Each battery cabinet uses eight of these standoffs, 8,000 a year: four hold copper bars at up to 58.4 V with their faces 30 off an earthed steel bracket, and four, joined end to end in pairs, hold a cover 62 off the bracket. They stand in rows of three on 30 mm centres, a 2 mm sheet with 26 mm windows lies round the feet of the bars' four and under the pairs, its ends are turned up 20 beyond the rows' centre lines, and M6 screws enter 7.3 to 9.3 at each end, so a spanner must be able to hold the body. Tightening a cable on a bar to 13.6 N·m, with the bar's two standoffs 216 apart, pushes each sideways with 63 N.

BMC insulates, stays stiff under a clamped joint and moulds to shape. A weighed charge is pressed round two blind brass bushes, one for each end's M6 screw, and 8,000 a year carries the mould.

The seats for the bushes are 13.5 deep, so 3 mm of solid BMC separates them in a height of 30. A groove in each bush keys it against pulling out.

The body widens from 24 at the ends to 26 at the middle, so it draws from both mould halves and its foot passes the 26 mm window. A hexagon at the parting line, 28 across flats and 10 high, takes the spanner. On 30 mm centres it leaves 2 between neighbours, provided that their flats face each other. No spanner's jaw enters that gap, so the middle one of each row is tightened before its neighbours are put in. The outer two miss the need: the sheet's turned-up end leaves 3.8 beside their corners, too little for a jaw on their other flats. A 1.5 mm steel strip must stand in each gap while their screws are tightened: it lies 14.5 from their axes, and their corners, at 16.2, can't turn past it.

At the foot, 63 N on a lever of 30 meets a section modulus of about 1,000 mm³: 2 MPa.

The model, in CadQuery:

```python
"""Insulator. A standoff with a spanner hexagon at its parting line and a bush in each end."""

import cadquery as cq

INSULATOR_H, INSULATOR_WAIST, INSULATOR_SEAT, INSULATOR_R = 30, 26, 24, 1
INSULATOR_AF, INSULATOR_HEX, INSULATOR_DRAFT = 28, 10, 2
BUSH_D = 10
BUSH_GROOVE = (8.6, 2)
BUSH_DRILL = 12.5
BUSH_FLOOR = 1
BUSH_L = BUSH_DRILL + BUSH_FLOOR


def groove(d, width, z):
    """The section of a turned groove about z, down to the diameter d."""
    return cq.Workplane("XZ").moveTo(d, z).rect(d, width)


def bush_blank():
    """Knurled, with a groove that keys it in the moulding."""
    ring = groove(*BUSH_GROOVE, BUSH_L / 2).revolve(360, (0, 0, 0), (0, 1, 0))
    return cq.Workplane("XY").circle(BUSH_D / 2).extrude(BUSH_L).cut(ring)


hexagon = (
    cq.Workplane("XY")
    .transformed(offset=(0, 0, INSULATOR_H / 2), rotate=(180, 0, 0))
    .polygon(6, INSULATOR_AF, circumscribed=True)
    .extrude(INSULATOR_HEX / 2, taper=INSULATOR_DRAFT)
)

insulator = (
    cq.Workplane("XZ")
    .polyline(
        [
            (0, 0),
            (INSULATOR_SEAT / 2, 0),
            (INSULATOR_WAIST / 2, INSULATOR_H / 2),
            (0, INSULATOR_H / 2),
        ]
    )
    .close()
    .revolve(360, (0, 0, 0), (0, 1, 0))
    .faces("<Z")
    .edges()
    .fillet(INSULATOR_R)
    .union(hexagon)
    .cut(bush_blank())
    .mirror("XY", (0, 0, INSULATOR_H / 2), union=True)
)

result = insulator
```
